The large rear wheels of a robotic mower have ribbed plastic rims that are open toward the body. Wet cuttings would pack between the ribs. A cover is needed for the open side.

Datum: the plane of the boss ends inside the rim, and the wheel's axis.

- Eight bosses end in this plane, with pilot holes for 3.5 mm thread-forming screws: four at a radius of 42 mm, from 22.5 degrees in steps of 90, and four at 86 mm, from 67.5 degrees.
- The rim's inside is 252 mm across here.
- A fixed bearing housing, 39 mm across, passes through the middle of this plane while the wheel turns at 30 rpm. Mud must not bridge the gap.
- It carries no load but thrown stones and a hose.
- Needed: 3,000 a year.

A flat cover without load needs no mould. It is cut by laser from 1 mm 5052 aluminium and powder-coated against wet grass. It weighs about 120 g; the same disc in steel would weigh nearly three times as much on each wheel.

The outside is 248 mm across, which leaves 2 mm all round in the rim, so a moulded rim that is slightly out of round still takes it.

The hole in the middle is 64 mm. That leaves 12.5 mm around the fixed housing, wide enough for mud to fall out instead of bridging to the turning disc. Some cuttings will get in there, and a hose gets them out.

Eight 3.9 mm holes match the bosses. The outer four, at 86 mm, leave 38 mm of free edge at the screws and 63 mm midway between them, measured from the line that joins two screws, and the inner four hold the sheet near the hole.

CAD program (CadQuery, mm):

```python
"""Wheel disc. Z points into the rim; the bosses meet the face at Z = 1."""

import cadquery as cq

MID = (2.9, 3.9, 7)
DISC_R = 124
DISC_T = 1
DISC_SCREWS = [(42, 22.5), (86, 67.5)]


def make_wheel_disc():
    disc = cq.Workplane("XY").circle(DISC_R).circle(32).extrude(DISC_T)
    for r, a in DISC_SCREWS:
        screws = cq.Workplane("XY").polarArray(r, a, 360, 4).circle(MID[1] / 2).extrude(DISC_T)
        disc = disc.cut(screws)
    return disc


result = make_wheel_disc()
```
